Design the short lever that swings a breaker's contact arm on and off. It turns about 23° on a fixed 2 mm steel pin, the datum for what follows, with the switch off.

At its free end, 10.2 mm forward and 3.0 mm down, it holds one end of a 2 x 8 mm steel pin. The 2 mm thick contact arm turns on that pin, and beyond the arm a latch. Arm and latch press on the pin in opposite directions with about 20 N, 2.4 mm apart, so the lever is twisted by 20 x 2.4 = 48 N mm.

It runs in the 3.5 mm between the arm's face and a boss of the housing. A housing stop, 4.8 to 6.8 mm forward with its underside 0.6 mm up, ends the opening stroke. A 4.4 mm coil spring stands below, centred 3 mm forward, its top 3.4 mm down.

Expect 4,000 operations between -25 and 55 °C. Yearly need: 1,000,000.

The free pin is held at one end only, and any slack there would let arm and latch lean. It is therefore moulded in, over the lever's full 3.25 mm thickness. That thickness nearly fills the 3.5 mm gap and leaves 0.15 mm to the arm and 0.1 mm to the boss.

The material is PBT-GF30, injection moulded. It takes up little moisture, so the 2.1 mm pivot hole keeps its 0.1 mm of play on the steel pin. Both ends are 4.6 mm eyes, which leaves 1.25 mm of plastic round the pivot.

The upper edge is flat and level, 0.6 mm above the pivot's centre, so it meets the stop over the stop's full 2 mm. The lower edge is cut back between the eyes and stays at least 1.2 mm above the spring with the switch off.

All faces and both holes run in one direction, so the tool opens without side cores.

CAD program (FreeCAD, mm):

```python
"""Contact carrier, lying on its side: X runs back, Y up and Z across the breaker.

The result has its origin on the fixed pin's axis, at the middle of the contact arm's thickness.
"""

import math

import FreeCAD as App
import Part
from FreeCAD import Vector

DRAFT = 0.6
PIN_D = 2
FIT = 0.1
PIVOT = Vector(-43, 35.4, 0)
ELBOW = Vector(-53.2, 32.4, 0)
CARRIER_Z = (-4.4, -1.15)
SWIVEL_RELIEF = 33.7

BOTTOM = Vector(0, 0, CARRIER_Z[0])
TOP = Vector(0, 0, CARRIER_Z[1])
HEIGHT = CARRIER_Z[1] - CARRIER_Z[0]
INSET = HEIGHT * math.tan(math.radians(DRAFT))


def inset(points, d):
    """Moves the sides of a counterclockwise polygon inwards by d."""
    moved = []
    for i, p in enumerate(points):
        u = (p - points[i - 1]).normalize()
        v = (points[(i + 1) % len(points)] - p).normalize()
        moved.append(p + (v - u) * (d / u.cross(v).z))
    return moved


def outline(points, level):
    return Part.makePolygon([p + level for p in points + points[:1]])


def boss(d, centre):
    """A disc that narrows towards BOTTOM by the draft."""
    return Part.makeCone(d / 2 - INSET, d / 2, HEIGHT, centre + BOTTOM)


def hole(d, centre):
    return Part.makeCylinder(d / 2, HEIGHT, centre + BOTTOM)


points = [
    Vector(-54, 34.4, 0),
    Vector(-52, 30.8, 0),
    Vector(-49, SWIVEL_RELIEF, 0),
    Vector(PIVOT.x, 33.2, 0),
    Vector(PIVOT.x, 36, 0),
    Vector(-50.6, 36, 0),
]
arm = Part.makeLoft([outline(inset(points, INSET), BOTTOM), outline(points, TOP)], True, True)

# Turned so that the seam of the cone lies inside the arm
pivot_boss = boss(4.6, PIVOT)
pivot_boss.rotate(PIVOT, Vector(0, 0, 1), 180)

carrier = arm.multiFuse([pivot_boss, boss(4.6, ELBOW)]).removeSplitter()
carrier = carrier.cut(hole(PIN_D + FIT, PIVOT)).cut(hole(PIN_D, ELBOW))

result = carrier.translated(-PIVOT)
Part.show(result)
```
